This body joins a gripper to a robot's coupling half. Sizes are in mm from the coupling face's centre, angles seen from the gripper.

- Two Ø10.03 pin shanks, 11.2 long, pressed in at 120° and 345° on Ø93; 1,025 N sideways each; replaceable.
- Stud: Ø15.96 spigot, Ø28.3 flange seated 5 ±0.02 behind the face, three M2 screws on Ø21.5; 4,070 N pull.
- Ten 7 bar air lines from Ø93 (7.5–97.5° and 142.5–210° in 22.5° steps, and 322.5°) to R1/8 fittings. Snap-in seals, 2.6 deep: Ø8.2, flange Ø9.2 × 1.
- Gripper: spigot Ø30 × 4; on Ø60, six M6 threads (52.5°, every 60°) and two Ø5 dowels at 142.5°/322.5° or 157.5°/307.5°.
- Contact block at 270°: foot 6 thick, with a tongue 38 wide that reaches in to 34.5 and, outside 40, a rounded ear each side out to ±26.5 for the M3 screws; wall at 52; 4-40 posts 33.32 apart, 8.75 behind the face; M3 screws at ±22, 47 out.
- At most 20 thick and 400 g; 300 a year.

The weight limit decides the material: about 133,000 mm³ is 360 g in 6061-T6 and over 1 kg in steel. At 300 a year I turn it from billet and mill both faces rather than pay for a die.

The gripper covers one face, so the air ports are radial. Each 4 mm axial hole ends at 48.5 mm radius, and 7.4 mm of full Rp1/8 thread outside it makes the disc 112 mm across. At 17.5 mm thick, with the ports at mid height, 1.3 mm remains between thread and seal seat.

The stud's recess opens toward the gripper, so its pull presses the flange onto the 5 mm floor and not on screws. Pin seats are 10 H6 with a floor, and an 8 mm hole behind each takes a punch. M6 heads sink 6.5 mm into the coupling face. Behind the contact block's pocket a deeper room takes its leads, kept 27 mm wide between the two connector post threads.

The model, in CadQuery:

```python
"""Body."""

import math
import cadquery as cq

BODY_D = 112
BODY_T = 17.5
RIM_CHAMFER = 0.4
HOLE_CHAMFER = 0.2
LEAD_IN = 0.3
DRILL_POINT = 118
FLAT_Y = -52
PILOT_D, PILOT_DEPTH, PILOT_CHAMFER = 30, 4.5, 0.5  # H7 register for the tool's spigot
RECESS_D = 28.5
RECESS_DEPTH = 12.5
FLOOR_T = BODY_T - RECESS_DEPTH
BOLT_CIRCLE, BOLT_COUNT, BOLT_ANGLE = 60, 6, 52.5
BOLT_D = 6.6
BOLT_HEAD_D, BOLT_HEAD_DEPTH = 11, 6.5  # DIN 974 counterbore
DOWEL_ANGLES = (142.5, 157.5, 307.5, 322.5)
DOWEL_D, DOWEL_CHAMFER = 5, 0.5
DOWEL_DEPTH, DOWEL_DRILL, DOWEL_DRILL_DEPTH = 7, 4.8, 7.8
STATION_CIRCLE, STATION_ANGLE, STATION_STEP = 93, 7.5, 22.5
PORT_ANGLES = [STATION_ANGLE + k * STATION_STEP for k in (0, 1, 2, 3, 4, 6, 7, 8, 9, 14)]
PIN_ANGLES = [STATION_ANGLE + k * STATION_STEP for k in (5, 15)]
PORT_Z = BODY_T / 2
PORT_D, PORT_PITCH, PORT_THREAD_DEPTH = 9.728, 0.907, 7.4  # ISO 7-1 Rp1/8, full thread: an R1/8 taper fitting seals in it
PORT_TAP_DEPTH = PORT_THREAD_DEPTH + 2.5 * PORT_PITCH  # the tap's lead runs on past the full thread
PORT_DRILL, PORT_DEPTH, PORT_SINK_D = 8.6, 12, 10.6  # the minor diameter of Rp1/8 is 8.495 to 8.637
AIR_D = 4
SEAL_SEAT_D, SEAL_SEAT_DEPTH = 8, 2.6
SEAL_GROOVE_D, SEAL_GROOVE_W = 9.4, 1
SEAL_FLANGE_Z = SEAL_SEAT_DEPTH - SEAL_GROOVE_W
STUD_HOLE_D = 16
STUD_HOLE_CHAMFER = 0.6
STUD_SCREW_CIRCLE, STUD_SCREW_COUNT = 21.5, 3
M2_D = 2
M3_D = 3
M3_DRILL = 2.5
PIN_HOLE_D, PIN_HOLE_CHAMFER, PIN_END_DEPTH = 8, 0.5, 6
PIN_SEAT_D, PIN_END_Z = 10, BODY_T - PIN_END_DEPTH  # H6 from the coupling face; the pin stops on its floor
BLOCK_BACK = 0.2  # below both faces of the body, so that neither robot nor tool bears on it
WALL_W, WALL_T, WALL_H = 40, 6, BODY_T - 2 * BLOCK_BACK
FRONT_Y = FLAT_Y - WALL_T
FOOT_T = 6
POCKET_DEPTH = BLOCK_BACK + FOOT_T
TONGUE_W, TONGUE_Y, FOOT_R = 38, -34.5, 3.5
EAR_FRONT_Y, EAR_X = -56, 29  # the ear leaves the wall at 45 degrees
EAR_Y = EAR_FRONT_Y + EAR_X - WALL_W / 2
EAR_ROOT_Y = -40
BLOCK_PLAY = 0.1  # a side, in the body's pocket
BLOCK_SCREWS = [(side * 22, -47) for side in (-1, 1)]
SCREW_TAP_DEPTH, SCREW_DRILL_DEPTH = 6.5, 8.5
ROOM_W, ROOM_Y, ROOM_R, ROOM_TOP = 27, -36, 3.5, 12.5  # room in the body for the leads, between the posts' threads
FLARE_Y, FLARE_ANGLE = -45, 37  # behind these it widens over the contacts
DSUB_Z = WALL_H / 2
DSUB_POSTS = 33.32
POST_D = 2.845
POST_TAP_DEPTH, POST_DRILL, POST_DRILL_DEPTH = 6.3, 2.25, 7.3  # the posts pass through the wall and clamp it to the body's flat


def tan(angle):
    return math.tan(math.radians(angle))


def polar(circle, angle):
    """The point at that angle on a circle of that diameter."""
    return circle / 2 * math.cos(math.radians(angle)), circle / 2 * math.sin(math.radians(angle))


def point_length(d):
    """The length of a twist drill's cone."""
    return d / 2 / tan(DRILL_POINT / 2)


def both_sides(half):
    """Corners on the +x side, followed by their mirror images."""
    return [*half, *[(-x, y) for x, y in reversed(half)]]


def turned(profile):
    """A cutter from its (radius, z) profile, with its mouth at the origin and z pointing out of the hole."""
    return cq.Workplane("XZ").polyline(profile).close().revolve(360, (0, 0, 0), (0, 1, 0))


def chamfered_hole(d, chamfer_size, depth):
    """A hole with a 45 degree mouth."""
    return turned([(0, 0), (d / 2 + chamfer_size, 0), (d / 2, -chamfer_size), (d / 2, -depth), (0, -depth)])


def drilled_hole(d, depth):
    """A blind hole that ends in the drill's point."""
    return turned([(0, 0), (d / 2, 0), (d / 2, -depth), (0, -depth - point_length(d))])


def pocket_corners():
    """The body's pocket for the foot, without its play; the slanted sides run on through the rim."""
    run_out = (2 * EAR_X - TONGUE_W / 2, 2 * EAR_Y - EAR_ROOT_Y)
    return both_sides([run_out, (TONGUE_W / 2, EAR_ROOT_Y), (TONGUE_W / 2, TONGUE_Y)])


def room_corners():
    """The body's room for the leads, from the wall's front to the back of the contacts."""
    return both_sides([(ROOM_W / 2, FRONT_Y), (ROOM_W / 2, FLARE_Y), (ROOM_W / 2 + (ROOM_Y - FLARE_Y) / tan(FLARE_ANGLE), ROOM_Y)])


def placed(tool, points, plane):
    """Copies of a cutter at points on a workplane."""
    return plane.pushPoints(points).eachpoint(lambda loc: tool.val().moved(loc), True)


def underside(tool, points, z=0):
    """Cutters on the coupling side, with their mouths facing out of it."""
    return placed(tool.rotate((0, 0, 0), (1, 0, 0), 180), points, cq.Workplane("XY", origin=(0, 0, z)))


def topside(tool, points, z=BODY_T):
    """Cutters on the tool side."""
    return placed(tool, points, cq.Workplane("XY", origin=(0, 0, z)))


CENTRE = [(0, 0)]
BOLT_PLACES = [polar(BOLT_CIRCLE, BOLT_ANGLE + k * 360 / BOLT_COUNT) for k in range(BOLT_COUNT)]
DOWEL_PLACES = [polar(BOLT_CIRCLE, angle) for angle in DOWEL_ANGLES]
PIN_PLACES = [polar(STATION_CIRCLE, angle) for angle in PIN_ANGLES]
AIR_PLACES = [polar(STATION_CIRCLE, angle) for angle in PORT_ANGLES]
STUD_SCREWS = [polar(STUD_SCREW_CIRCLE, BOLT_ANGLE + k * 360 / STUD_SCREW_COUNT) for k in range(STUD_SCREW_COUNT)]
POST_PLACES = [(side * DSUB_POSTS / 2, 0) for side in (-1, 1)]
FLAT = cq.Workplane("XZ", origin=(0, FLAT_Y, BLOCK_BACK + DSUB_Z))  # the flat that the contact block's wall bears on, at the posts' height

flat_x = math.sqrt((BODY_D / 2) ** 2 - FLAT_Y**2)
body = (
    cq.Workplane("XY")
    .moveTo(flat_x, FLAT_Y)
    .threePointArc((0, BODY_D / 2), (-flat_x, FLAT_Y))
    .close()
    .extrude(BODY_T)
    .faces("|Z")
    .edges()
    .chamfer(RIM_CHAMFER)
)

# Centre: register, recess for the stud's flange, bore for its spigot and threads for its screws
body = (
    body.cut(topside(chamfered_hole(PILOT_D, PILOT_CHAMFER, PILOT_DEPTH), CENTRE))
    .cut(topside(chamfered_hole(RECESS_D, LEAD_IN, RECESS_DEPTH - PILOT_DEPTH), CENTRE, BODY_T - PILOT_DEPTH))
    .cut(topside(chamfered_hole(STUD_HOLE_D, STUD_HOLE_CHAMFER, FLOOR_T), CENTRE, FLOOR_T))
    .cut(underside(chamfered_hole(STUD_HOLE_D, HOLE_CHAMFER, FLOOR_T), CENTRE))
    .cut(underside(chamfered_hole(M2_D, HOLE_CHAMFER, FLOOR_T), STUD_SCREWS))
)

# Tool face: screw holes, dowel holes, and pin holes through which a worn pin is driven out
body = (
    body.cut(topside(chamfered_hole(BOLT_D, HOLE_CHAMFER, BODY_T), BOLT_PLACES))
    .cut(topside(chamfered_hole(DOWEL_D, DOWEL_CHAMFER, DOWEL_DEPTH), DOWEL_PLACES))
    .cut(topside(drilled_hole(DOWEL_DRILL, DOWEL_DRILL_DEPTH), DOWEL_PLACES))
    .cut(topside(chamfered_hole(PIN_HOLE_D, PIN_HOLE_CHAMFER, BODY_T), PIN_PLACES))
)

# Rim: the air ports
port = (
    chamfered_hole(PORT_D, (PORT_SINK_D - PORT_D) / 2, PORT_TAP_DEPTH)
    .union(drilled_hole(PORT_DRILL, PORT_DEPTH))
    .rotate((0, 0, 0), (0, 1, 0), 90)
    .translate((BODY_D / 2, 0, PORT_Z))
)
for angle in PORT_ANGLES:
    body = body.cut(port.rotate((0, 0, 0), (0, 0, 1), angle))

# Coupling face: counterbores, seats for the pins, seal seats with their grooves and air holes
body = (
    body.cut(underside(chamfered_hole(BOLT_HEAD_D, LEAD_IN, BOLT_HEAD_DEPTH), BOLT_PLACES))
    .cut(underside(chamfered_hole(PIN_SEAT_D, LEAD_IN, PIN_END_Z), PIN_PLACES))
    .cut(underside(chamfered_hole(SEAL_SEAT_D, LEAD_IN, SEAL_SEAT_DEPTH), AIR_PLACES))
    .cut(cq.Workplane("XY").pushPoints(AIR_PLACES).circle(AIR_D / 2).extrude(PORT_Z))
    .cut(
        cq.Workplane("XY", origin=(0, 0, SEAL_FLANGE_Z))
        .pushPoints(AIR_PLACES)
        .circle(SEAL_GROOVE_D / 2)
        .extrude(SEAL_GROOVE_W)
    )
)

# Pocket for the contact block, room for its leads, and threads for its screws and the connector's posts
pocket = (
    cq.Workplane("XY")
    .polyline(pocket_corners())
    .close()
    .offset2D(BLOCK_PLAY, "intersection")
    .extrude(POCKET_DEPTH)
    .edges("|Z")
    .edges(">>Y[1]")
    .fillet(FOOT_R - BLOCK_PLAY)
    .edges("|Z")
    .edges(">Y")
    .fillet(FOOT_R + BLOCK_PLAY)
)
room = (
    cq.Workplane("XY")
    .polyline(room_corners())
    .close()
    .extrude(ROOM_TOP)
    .edges("|Z")
    .edges(">Y")
    .fillet(ROOM_R)
)
body = (
    body.cut(pocket)
    .cut(room)
    .cut(underside(chamfered_hole(M3_D, HOLE_CHAMFER, SCREW_TAP_DEPTH), BLOCK_SCREWS, POCKET_DEPTH))
    .cut(underside(drilled_hole(M3_DRILL, SCREW_DRILL_DEPTH), BLOCK_SCREWS, POCKET_DEPTH))
    .cut(placed(chamfered_hole(POST_D, HOLE_CHAMFER, POST_TAP_DEPTH), POST_PLACES, FLAT))
    .cut(placed(drilled_hole(POST_DRILL, POST_DRILL_DEPTH), POST_PLACES, FLAT))
)

result = body
```
